This part stands under a floor robot and carries its turning axis. Datum: that axis and the floor, in mm.

- Below: four floor plates, tops at 25, with M24 threads at radius 465, ±10° about each diagonal.
- Above: a gear unit's output face at 250, spigot 220, eighteen M16 threads on a 280 circle, screwed from below.
- The unit's lug sweeps to radius 318, lowest point 264; the heads of its four screws, at radius 223, hang down to 254. In an overrun it hits a pin 278 behind the axis. The pin slides ±90 sideways on 32.2 journals: the lower ends at 217, the upper runs in a 25 thick plate lying at 322. Each journal passes on 175 kN.
- Behind: a cable box 130 high and 180 wide, centred near 155. Its cables go to the middle.

Fork tines of 120 x 50 lift the robot. Allow 25 kN m overturning and 12 kN m twist. Indoors, wet clay; 1,500 a year.

Feet, gear seat, stop and fork tunnels lie in different directions, so I cast them as one piece in ductile iron, upright on cores. Welding would need many plates.

A drum with a 16 mm wall carries the moment from the gear unit to an 830 mm square plate. Its 30 mm top flange takes the M16 screws from inside. At the feet, 25 kN m along a diagonal, over 916 mm and two bolts, is 14 kN each, little for M24. Only four raised soles touch the floor plates, so the underside is machined only there.

The tunnels are 198 x 86 mm. The drum bulges into them and leaves 132 mm straight through.

A tower behind carries the stop plate at 322. Its ledge at 242 passes 22 mm under the lug and 12 mm under the lug's screw heads, and holds a slot 33 wide and 25 deep. There 175 kN / (32.2 x 25) = 217 MPa, accepted for a rare crash. Two 20 mm dowel holes, reamed together with the plate, keep both slots in line.

CAD program (CadQuery, mm):

```python
"""Base."""

import math
import cadquery as cq


def polar(radius, angle):
    return radius * math.cos(math.radians(angle)), radius * math.sin(math.radians(angle))


def corners(length, width, x=0, y=0):
    return tuple((x + i * length / 2, y + j * width / 2) for i, j in ((1, 1), (-1, 1), (-1, -1), (1, -1)))


DRILL_POINT = 140
PITCH = {3: 0.5, 4: 0.7, 5: 0.8, 6: 1, 8: 1.25, 10: 1.5, 12: 1.75, 16: 2, 20: 2.5, 24: 3}  # ISO 261 coarse
TAP_DRILL = {3: 2.5, 4: 3.3, 5: 4.2, 6: 5, 8: 6.8, 10: 8.5, 12: 10.2, 16: 14, 20: 17.5, 24: 21}
CLEAR = {3: 3.4, 4: 4.5, 5: 5.5, 6: 6.6, 8: 9, 10: 11, 12: 13.5, 16: 17.5, 20: 22, 24: 26}  # ISO 273 medium
LEAD_IN = 1
DOWEL_PRESS = {6: 0.02, 10: 0.03, 20: 0.03}
REDUCER_SPIGOT, REDUCER_OUT_CIRCLE, REDUCER_OUT_SCREWS = 220, 280, 18
DRAFT = 2
FLOOR_PLATE = 25
FOOT_ANGLES = (45, 135, 225, 315)
FOOT_BOLT_R, FOOT_BOLT_SPREAD = 465, 10
BASE_SQUARE, BASE_ROUND, BASE_PLATE_TOP, BASE_RELIEF = 830, 1010, 55, 10
BASE_UNDERSIDE = FLOOR_PLATE + BASE_RELIEF
BASE_TOP, BASE_FLANGE, DRUM_R, DRUM_WALL = 250, 30, 198, 16
WING_FOOT = ((355, 110), (355, 215), (205, 388))  # half of a fork tunnel's housing, at the plate and at the roof
WING_ROOF = ((196, 125), (208, 188), (92, 358))
WING_HOLLOW = ((296, 128), (298, 202), (168, 366))
WING_TOP, WING_EAVES, WING_BLEND = 228, 212, 14
TUNNEL_Y, TUNNEL_Z = (140, 338), (112, 198)
APRON_FRONT, APRON_WALL = 296, 13  # a step between the tunnels' housings, level with their floors
TOWER_BACK, TOWER_WIDTH, TOWER_TOP = -385, 264, 322
TOWER_HOLLOWS = ((-355, -120, 116, 207), (-371, -331, 108, 284))  # back, front, half width and top
TOWER_LEDGE = BASE_TOP - 8
STOP_LUG_REACH = 318
STOP_PIN_X = -278
STOP_TRAVEL = 90
STOP_SLOT, STOP_SLOT_DEPTH, STOP_PLAY = 33, 25, 0.8
BASE_SPOT_FACE, SPOT_DEPTH, BASE_GATE, GATE_CUT = 48, 4, 120, 1
BASE_FEET = [polar(FOOT_BOLT_R, a + s * FOOT_BOLT_SPREAD) for a in FOOT_ANGLES for s in (1, -1)]
BASE_FIXTURE = corners(800, 306) + corners(770, 330)  # to hold it on the machine
TOWER_SCREWS = [(-354, y) for y in (-68, -28, 28, 68)]
TOWER_DOWELS = [(-348, -92), (-348, 92)]
BOX_LENGTH = 180
BOX_WIDTH = 130
BOX_SPOTS = corners(BOX_WIDTH - 16, BOX_LENGTH - 16)
LEAN_SIN, LEAN_COS = math.sin(math.radians(DRAFT)), math.cos(math.radians(DRAFT))
JUNCTION_FACE = cq.Plane(
    (TOWER_BACK - 167 * LEAN_SIN, 0, TOWER_TOP - 167 * LEAN_COS),
    (LEAN_SIN, 0, LEAN_COS),
    (-LEAN_COS, 0, LEAN_SIN),
)
JUNCTION_WINDOW = 100


def level(z, x=0, y=0):
    return cq.Workplane("XY", origin=(x, y, z))


def turned(*profile):
    """A body of revolution about the z axis, from its (radius, z) corners."""
    return cq.Workplane("XZ").polyline(profile).close().revolve(360, (0, 0, 0), (0, 1, 0))


def outline(z, *points, radius=0):
    """A polygon with rounded corners."""
    area = sum(a[0] * b[1] - a[1] * b[0] for a, b in zip(points, points[1:] + points[:1]))
    points = points if area > 0 else points[::-1]
    face = cq.Face.makeFromWires(cq.Wire.makePolygon([cq.Vector(x, y, 0) for x, y in points], close=True))
    if radius:
        face = face.fillet2D(radius, face.Vertices())
    return face.outerWire().moved(cq.Location(cq.Vector(0, 0, z)))


def ruled(*wires):
    return cq.Workplane(obj=cq.Solid.makeLoft(list(wires), True))


def drill(face, spots, d, depth, core, beyond=0, point=DRILL_POINT):
    """Blind holes into a face. They end in the drill's point; the drill goes beyond the finished depth."""
    r, end = core / 2, -depth - beyond
    profile = [(0, 0), (d / 2, 0), (d / 2, -depth), (r, -depth)]
    if beyond:
        profile.append((r, end))
    profile.append((0, end - r / math.tan(math.radians(point / 2))))
    tool = turned(*profile).val()
    return cq.Workplane(face).pushPoints(spots).eachpoint(lambda spot: tool.moved(spot), True)


def tapped(face, spots, d, depth):
    """A blind thread's drill goes three pitches further."""
    return drill(face, spots, d, depth, TAP_DRILL[d], 3 * PITCH[d])


def wing_outline(z, half, side, inset=0, radius=22):
    points = [(x - inset, side * (y - (inset if k else -inset))) for k, (x, y) in enumerate(half)]
    return outline(z, *points, *[(-x, y) for x, y in points[::-1]], radius=radius)


def wing(side):
    """The housing of a fork tunnel, with a blend all round its roof."""
    roof = cq.Plane(
        (0, side * WING_ROOF[0][1], WING_TOP - 1),
        (1, 0, 0),
        (0, side * (WING_TOP - 1 - WING_EAVES), WING_ROOF[2][1] - WING_ROOF[0][1]),
    )
    return (
        ruled(wing_outline(BASE_PLATE_TOP - 5, WING_FOOT, side), wing_outline(WING_TOP, WING_ROOF, side))
        .cut(cq.Workplane(roof).rect(1000, 1000).extrude(100))
        .faces(">Z").edges().fillet(WING_BLEND)
    )


def apron(inset=0):
    """The step in front of the drum, or with inset the hollow under it."""
    foot = BASE_UNDERSIDE if inset else BASE_PLATE_TOP - 5
    half = WING_FOOT[0][1] + (-6 if inset else 40)
    sections = [
        outline(z, (0, -half), (front - inset, -half), (front - inset, half), (0, half), radius=20)
        for z, front in ((foot, WING_FOOT[0][0] - 3), (TUNNEL_Z[0] - 2 - inset, APRON_FRONT))
    ]
    return ruled(*sections).faces(">Z").edges().fillet(WING_BLEND - inset / 2)


def fork_tunnel(side, length=900):
    (y0, y1), (z0, z1) = TUNNEL_Y, TUNNEL_Z
    return (
        cq.Workplane("XY")
        .box(length, y1 - y0, z1 - z0)
        .edges("|X").fillet(10)
        .translate((0, side * (y0 + y1) / 2, (z0 + z1) / 2))
        .cut(level(0).circle(DRUM_R + 8).extrude(BASE_TOP))
    )


def base_skin():
    """The solid base."""
    sole, lean = BASE_UNDERSIDE, math.tan(math.radians(DRAFT))
    plate = (
        level(sole)
        .placeSketch(cq.Sketch().rect(BASE_SQUARE, BASE_SQUARE).circle(BASE_ROUND / 2, mode="i").vertices().fillet(30))
        .extrude(BASE_PLATE_TOP - sole, taper=DRAFT)
        .faces(">Z").edges().fillet(5)
    )
    body = wing(1).union(wing(-1)).union(apron()).union(plate)

    foot_outline = outline(0, (405, -150), (482, -98), (494, 0), (482, 98), (405, 150), radius=12)
    foot = (
        cq.Workplane(obj=cq.Solid.extrudeLinear(foot_outline, [], cq.Vector(0, 0, BASE_RELIEF), DRAFT))
        .rotate((0, 0, 0), (1, 0, 0), 180)
        .translate((0, 0, sole))
    )
    for angle in FOOT_ANGLES:
        body = body.union(foot.rotate((0, 0, 0), (0, 0, 1), angle))

    drum = turned(
        (0, sole + 5), (DRUM_R + 45, sole + 5), (DRUM_R + 45, BASE_PLATE_TOP - 1),
        (DRUM_R + 10, BASE_PLATE_TOP + 14), (DRUM_R, BASE_TOP), (0, BASE_TOP),
    ).edges(cq.selectors.RadiusNthSelector(1)).fillet(25)

    tower_sections = []
    for z, half in ((sole + 5, TOWER_WIDTH / 2 + 6), (TOWER_TOP + 5, TOWER_WIDTH / 2 - 6)):
        back = TOWER_BACK + (z - TOWER_TOP) * lean
        tower_sections.append(outline(z, (back, -half), (-150, -half), (-150, half), (back, half), radius=9))

    joint = ruled(*[
        outline(z, *corners(x - 108, 2 * y + 44, -46 - x / 2))
        for z, (x, y) in ((BASE_PLATE_TOP - 5, WING_FOOT[0]), (WING_TOP - 2, WING_ROOF[0]))
    ])  # joins tower and tunnels

    return (
        body.union(drum)
        .union(ruled(*tower_sections))
        .union(joint)
        .cut(level(TOWER_TOP, -270).rect(300, 300).extrude(20))
        .cut(turned(
            (0, BASE_TOP), (DRUM_R + 1, BASE_TOP), (DRUM_R + 3, TOWER_LEDGE), (STOP_LUG_REACH + 6, TOWER_LEDGE),
            (STOP_LUG_REACH + 10, TOWER_TOP + 10), (0, TOWER_TOP + 10),
        ))
    )


def base_hollows():
    """The hollows under the drum, the tower, the apron and the tunnels."""
    roof = BASE_TOP - BASE_FLANGE
    hollows = apron(APRON_WALL)
    for side in (1, -1):
        hollows = hollows.union(ruled(
            wing_outline(BASE_UNDERSIDE, WING_FOOT, side, 12, 12),
            wing_outline(TUNNEL_Z[0] - 13, WING_HOLLOW, side, radius=12),
        ))
    hollows = hollows.cut(turned((0, 0), (DRUM_R + 11, 0), (DRUM_R + 16, TUNNEL_Z[0]), (0, TUNNEL_Z[0])))
    drum = turned(
        (0, BASE_UNDERSIDE), (DRUM_R + 10 - DRUM_WALL, BASE_UNDERSIDE), (DRUM_R - DRUM_WALL, roof + 4),
        (DRUM_R - 34, roof + 4), (DRUM_R - 38, roof), (0, roof),
    ).edges(cq.selectors.RadiusNthSelector(2)).fillet(8)
    hollows = hollows.union(drum)
    for back, front, half, top in TOWER_HOLLOWS:
        hollows = hollows.union(
            level(BASE_UNDERSIDE, (back + front) / 2)
            .placeSketch(cq.Sketch().rect(front - back, 2 * half).vertices().fillet(14))
            .extrude(top - BASE_UNDERSIDE, taper=DRAFT / 2)
        )
    return hollows


part = (
    base_skin()
    .cut(base_hollows())
    .cut(cq.Workplane(JUNCTION_FACE).circle(JUNCTION_WINDOW / 2).extrude(50, both=True))
    .cut(fork_tunnel(1))
    .cut(fork_tunnel(-1))
)

# where the gate is milled off
part = part.cut(level(0, 0, BASE_SQUARE / 2 - GATE_CUT + 10).slot2D(BASE_GATE + 20, 20).extrude(BASE_PLATE_TOP))

# a bore with a lead-in
spigot_r = REDUCER_SPIGOT / 2
part = part.cut(turned(
    (0, BASE_TOP - BASE_FLANGE), (spigot_r, BASE_TOP - BASE_FLANGE), (spigot_r, BASE_TOP - LEAD_IN),
    (spigot_r + LEAD_IN, BASE_TOP), (0, BASE_TOP),
))

part = part.cut(
    level(TOWER_LEDGE, STOP_PIN_X)
    .slot2D(2 * STOP_TRAVEL - STOP_PLAY + STOP_SLOT, STOP_SLOT, 90)
    .extrude(-STOP_SLOT_DEPTH)
)

spot_z = BASE_PLATE_TOP - SPOT_DEPTH
tower_face = cq.Plane((0, 0, TOWER_TOP), (1, 0, 0), (0, 0, 1))
clip_face = cq.Plane((-240, 0, TOWER_HOLLOWS[0][3]), (1, 0, 0), (0, 0, -1))
part = (
    part
    .cut(level(BASE_UNDERSIDE).pushPoints(BASE_FIXTURE).circle(9 / 2).extrude(BASE_PLATE_TOP - BASE_UNDERSIDE))
    .cut(level(FLOOR_PLATE).pushPoints(BASE_FEET).circle(25 / 2).extrude(spot_z - FLOOR_PLATE))
    .cut(level(spot_z).pushPoints(BASE_FEET).circle(BASE_SPOT_FACE / 2).extrude(SPOT_DEPTH + 2))
    .cut(
        level(BASE_TOP - BASE_FLANGE)
        .polarArray(REDUCER_OUT_CIRCLE / 2, 0, 360, REDUCER_OUT_SCREWS)
        .circle(CLEAR[16] / 2)
        .extrude(BASE_FLANGE)
    )
    .cut(tapped(tower_face, TOWER_SCREWS, 10, 18))
    # the holes that keep their dowels are reamed under size
    .cut(drill(tower_face, TOWER_DOWELS, 20 - DOWEL_PRESS[20], 27, 20 - 0.5, point=118))
    .cut(tapped(JUNCTION_FACE, BOX_SPOTS, 6, 16))
    .cut(tapped(JUNCTION_FACE, [(0, -68)], 8, 13))
    .cut(tapped(clip_face, [(0, 0)], 8, 13))
)

result = part
```
